Each end of a slide's drive belt is tied to the carriage by an adjustable anchor. In mm: heights from the belt's back, lengths inward from the carriage's end face.

- Belt 15 wide, pulling outward with up to 274 N. A toothed plate clamps it from below, with M3 threads at length 26, ±4 from the middle.
- Carriage notch: 30 wide, 12 deep, corner radius 1.5. M3 threads in its end wall at ±6.5, height 5.1, for tensioning; at least 1.5 of adjustment, which must stay put.
- Further in, ledges at height 1.2 begin at length 33, from 11.5 to 14.5 either side. The ceiling is at 2.8.
- A soft stop strikes the outer face at heights 1.1 to 7.4.
- The payload lies at height 9.3.
- Indoors; 6,000 a year.

The belt pulls about 6 mm below the tension screws, so the anchor wants to tip with roughly 1.6 N m. Left alone, the two M3 screws would bend. A nose therefore reaches 39 mm in and rests on the ledges, 21 mm past the notch's end wall, with about 76 N.

Head, tongue and nose share one side view, so each anchor is a 27 mm slice of a 6063-T6 extrusion, then drilled and anodised black. The head is 10 mm long in the 12 mm notch, which gives 2 mm of take-up. It is 8.8 mm high and stays under the payload.

The tension screws' heads sink into counterbores 6.1 wide and 3.2 deep, so the soft stop meets a flat face. Between them an M3 thread runs through for a set screw that bears on the carriage and locks the setting. The tongue, 2.5 mm thick, presses on the belt's back, and its two clamp screws are countersunk to pass under the ceiling.

CAD program (OpenSCAD, mm):

```openscad
// Belt anchor.

$fn = 96;

M3 = 3;
M3_CLEAR = 3.4;
M3_HEAD_H = 3;
M3_SINK_D = 6.72;
BELT_PITCH = 3;
BELT_BACK = 0.8;
PULLEY_TEETH = 25;
LEAD = PULLEY_TEETH * BELT_PITCH;
PITCH_R = LEAD / (2 * PI);
AXIS_Z = 23;
BELT_TOP_Z = AXIS_Z + PITCH_R + BELT_BACK;
CARRIAGE_L = 90;
CARRIAGE_Z = 45;
BAND_DEEP = 0.5;
DECK_T = 9.2;
LEDGE_T = 1.1;
ANCHOR_W = 27;
ANCHOR_HEAD_L = 10;
ANCHOR_L = 30;
ANCHOR_TONGUE_T = 2.5;
ANCHOR_NOSE_L = 9;
ANCHOR_NOSE_DROP = 0.4;  // the nose takes the tilt of the belt's pull off the tension screws
ANCHOR_H = CARRIAGE_Z - BAND_DEEP - BELT_TOP_Z;
TENSION_Y = 6.5;
TENSION_Z = 40.8;
TENSION_BORE_D = 6.1;
TENSION_BORE_DEEP = M3_HEAD_H + 0.2;  // the heads are sunk, so that the anchor's face meets the bumper
CLAMP_LAND_L = 8;
CLAMP_SCREW_Y = 4;
CLAMP_SCREW_X = CARRIAGE_L / 2 - ANCHOR_L + CLAMP_LAND_L / 2;
BOTH = [-1, 1];
FILLET_R = 0.4;
eps = 0.01;


// Rounds every corner of a profile, inner ones first.
module round_corners(r) {
    offset(r = r) offset(delta = -r)
        offset(r = -r) offset(delta = r)
            children();
}


// Origin: on the belt's back, under the outer face.
module anchor_section() {
    ledge = CARRIAGE_Z - DECK_T + LEDGE_T - BELT_TOP_Z;
    tip = -ANCHOR_L - ANCHOR_NOSE_L;
    round_corners(FILLET_R)
        polygon([
            [0, 0], [0, ANCHOR_H], [-ANCHOR_HEAD_L, ANCHOR_H],
            [-ANCHOR_HEAD_L, ANCHOR_TONGUE_T], [-ANCHOR_L, ANCHOR_TONGUE_T],
            [tip, ANCHOR_TONGUE_T - ANCHOR_NOSE_DROP], [tip, ledge],
            [-ANCHOR_L, ledge], [-ANCHOR_L, 0]
        ]);
}


// Runs along the rail, from the outer face inwards.
module end_hole(d, depth) {
    translate([eps, 0, 0])
        rotate([0, -90, 0])
            cylinder(d = d, h = depth + eps);
}


// Origin: on the tongue's top, going down.
module clamp_hole() {
    sink = (M3_SINK_D - M3_CLEAR) / 2;
    translate([0, 0, -ANCHOR_TONGUE_T - eps])
        cylinder(d = M3_CLEAR, h = ANCHOR_TONGUE_T + 2 * eps);
    translate([0, 0, -sink])
        cylinder(r1 = M3_CLEAR / 2, r2 = M3_SINK_D / 2 + eps, h = sink + eps);
}


difference() {
    rotate([90, 0, 0])
        linear_extrude(ANCHOR_W, center = true)
            anchor_section();

    translate([0, 0, TENSION_Z - BELT_TOP_Z]) {
        for (side = BOTH)
            translate([0, side * TENSION_Y, 0]) {
                end_hole(M3_CLEAR, ANCHOR_HEAD_L + 1);
                end_hole(TENSION_BORE_D, TENSION_BORE_DEEP);
            }
        end_hole(M3, ANCHOR_HEAD_L + 1);  // lock screw
    }

    for (side = BOTH)
        translate([CLAMP_SCREW_X - CARRIAGE_L / 2, side * CLAMP_SCREW_Y, ANCHOR_TONGUE_T])
            clamp_hole();
}
```
